- Job: keep two upright plates of a pipe rotator exactly 70 mm apart at the top, while they are welded to their base and afterwards.
- Plates: 10 mm thick, each with a 14.25 mm hole on the common axis.
- A thin rating plate is later stuck flat over the hole on the front plate's outer face, so nothing may stand out there.
- Wheels turn on both sides. The nearest tyre surface is 18 mm from the axis.
- Loads: weld shrinkage, and an end thrust of up to 2.6 kN from a wheel against either plate.
- Workshop air, painted surroundings.
- 300 a year.

The distance between two shoulders is what matters here, and a lathe gives that directly. I turn the bar from 20 mm S235, which welds well to the plates.

The shoulders are 70 mm apart and bear on the plates' inner faces around the 14.25 mm holes. At 20 mm diameter the bar stays 8 mm clear of the tyres.

A 14 mm spigot at each end centres the bar. It is 6 mm long in a 10 mm plate, so 4 mm of the hole is left for a plug weld. Ground flush, the weld leaves a flat face for the rating plate. Nuts or screw heads would stand out under it.

The thrust of 2.6 kN over a spigot's 154 mm² is 17 MPa. The spigots' ends have 0.5 mm chamfers to find the holes.

The model, in CadQuery:

```python
"""Tie bar."""

import cadquery as cq

UPRIGHT_GAP = 70
BAR_D, BAR_SPIGOT_D, BAR_SPIGOT_L = 20, 14, 6  # the tie bar holds the gap at the top; it ends behind the rating plate
LEAD_IN = 0.5

end = UPRIGHT_GAP / 2 + BAR_SPIGOT_L
result = (
    cq.Workplane("XY")
    .circle(BAR_SPIGOT_D / 2)
    .extrude(end, both=True)
    .faces("<Z or >Z")
    .edges()
    .chamfer(LEAD_IN)
    .union(cq.Workplane("XY").circle(BAR_D / 2).extrude(UPRIGHT_GAP / 2, both=True))
)
```
